A 0.35 kg electronics box rides on top of a drone's arm, a carbon tube of 40 mm, and two of these parts hold it there from below. At each one the box has two flat feet with 3.6 mm bores, 27.5 mm to either side of the tube's axis; the feet end 0.5 mm above the level of that axis. The grip must stop the box from sliding or turning through motor vibration and 3 g landings, about 5 N of load a piece, without cutting into the tube. Rain and crop chemicals reach it. With two to an arm, 160,000 are used a year.

The load is small; what counts is an even grip on a thin tube. A half ring moulded in glass-filled nylon gives that, and needs no edge protection as a metal band would. Its bore matches the 40 mm tube, the wall is 2.5 mm and the strap is 12 mm wide. Flat ears 4 mm thick reach out to the feet, each with a 4.5 mm hole for a tapping screw. The ears start 0.5 mm below the tube's axis, so 1 mm stays open between strap and feet, and the screws pull on the tube instead of closing the gap. The shape draws straight out of a two-part mould.

The part in FreeCAD (millimetres):

```python
"""Controller strap."""

import math
import FreeCAD as App
import Part
from FreeCAD import Vector

DRAFT = 1
CLEAR = {3: 3.4, 4: 4.5, 5: 5.5, 6: 6.6}  # ISO 273 medium clearance holes
SIDES = (1, -1)  # left, right
TUBE_D = 40
SPLIT = 0.5
STRAP_Y = 27.5
STRAP_EAR = 4


def tan(angle):
    return math.tan(math.radians(angle))


def centred(length, width, radius, z):
    x, y = length / 2 - radius, width / 2 - radius
    corners = [(x, y), (-x, y), (-x, -y), (x, -y)]
    arcs = [
        Part.makeCircle(radius, Vector(cx, cy, z), Vector(0, 0, 1), 90 * i, 90 * (i + 1))
        for i, (cx, cy) in enumerate(corners)
    ]
    edges = []
    for arc, following in zip(arcs, arcs[1:] + arcs[:1]):
        start = arc.valueAt(arc.LastParameter)
        end = following.valueAt(following.FirstParameter)
        edges += [arc, Part.makeLine(start, end)]
    return Part.Wire(edges)


def pad(length, width, radius, z0, z1, draft=DRAFT):
    """An extrusion that has the sketch's size at z0 and narrows by its draft toward z1."""
    inset = abs(z1 - z0) * tan(draft)
    wide = centred(length, width, radius, z0)
    narrow = centred(length - 2 * inset, width - 2 * inset, radius - inset, z1)
    return Part.makeLoft([narrow, wide], True, True)


X = Vector(1, 0, 0)

part = Part.makeCylinder(TUBE_D / 2 + 2.5, 16, Vector(-8, 0, 0), X)
part = part.fuse(Part.makeBox(20, 80, STRAP_EAR, Vector(-10, -40, -SPLIT - STRAP_EAR)))
part = part.removeSplitter()
part = part.common(pad(12, 2 * STRAP_Y + 11, 4, -SPLIT, -30))
part = part.cut(Part.makeCylinder(TUBE_D / 2, 18, Vector(-9, 0, 0), X))
for s in SIDES:
    part = part.cut(Part.makeCylinder(CLEAR[4] / 2, 10, Vector(0, s * STRAP_Y, -10)))

result = part.removeSplitter()
Part.show(result)
```
